- Centres the ball of an M6 rod end on its screw, in the suspension of an outdoor rover.
- The ball is 12.7 mm in diameter and 9 mm wide, with a 6 mm bore.
- At four joints the ball stands midway between two plates 26 mm apart, with one spacer on each side. At four others one spacer fills the same distance between a bar's end and the ball.
- The eye around the ball is 6.75 mm wide and must be free to lean 10° to either side.
- The link pulls across the screw with up to 1.1 kN; the spacer itself is only clamped.
- Dust and rain reach it.
- Yearly need: 12.

Half of what the ball leaves between the plates is (26 − 9) / 2 = 8.5 mm, and that is the length.

The outside diameter decides whether the eye can lean. The ball's flat face is √(12.7² − 9²) = 8.96 mm across. At 9 mm the spacer is as wide as that face and does not stand out into the eye's path. The bore is 6.2 mm, an easy fit on the M6 screw.

It is turned from 10 mm bar of 303 stainless, which cuts well and needs no coating in the wet. The edges get only 0.3 mm chamfers, as the wall is 1.4 mm and the end faces need their area.

The part in build123d (millimetres):

```python
"""Ball spacer."""

from build123d import *

BREAK = 0.5  # lead-in on turned edges
LINK_LOW_X = 377
BALL_W = 9
CHEEK_GAP = 26
GUARD_X = 404
SPACER_D, SPACER_BORE = 9, 6.2
BALL_SPACER_L = (CHEEK_GAP - BALL_W) / 2
LINK_SPACER_L = GUARD_X - LINK_LOW_X - BALL_W / 2


def steps(z, *rows):
    """Points (radius, z) along turned steps, each given as (diameter, z of its end)."""
    points = []
    for d, end in rows:
        points += [(d / 2, z), (d / 2, end)]
        z = end
    return points


def broken(outside, inside, size=BREAK):
    """The closed half outline of a turned piece, with its outer corners chamfered."""
    corners = [Vector(p) for p in outside + inside[::-1]]
    points = []
    for before, p, after in zip(corners[-1:] + corners, corners, corners[1:] + corners[:1]):
        come, go = (p - before).normalized(), (after - p).normalized()
        points += [p - come * size, p + go * size] if size and p.X > 0 and come.cross(go).Z > 0.99 else [p]
    return [(p.X, p.Y) for p in points]


def half_section(outside, inside=None, size=BREAK):
    with BuildSketch(Plane.XZ) as section:
        Polygon(*broken(outside, inside or [(0, outside[0][1]), (0, outside[-1][1])], size), align=None)
    return section.sketch


def sleeve(d, bore, length, z=0):
    return steps(z, (d, z + length)), steps(z, (bore, z + length))


BALL_SPACER, LINK_SPACER = (sleeve(SPACER_D, SPACER_BORE, length) for length in (BALL_SPACER_L, LINK_SPACER_L))
SMALL_BREAK = 0.3
outline = BALL_SPACER
size = SMALL_BREAK

with BuildPart() as piece:
    revolve(half_section(*outline, size=size), Axis.Z)

result = piece.part
```
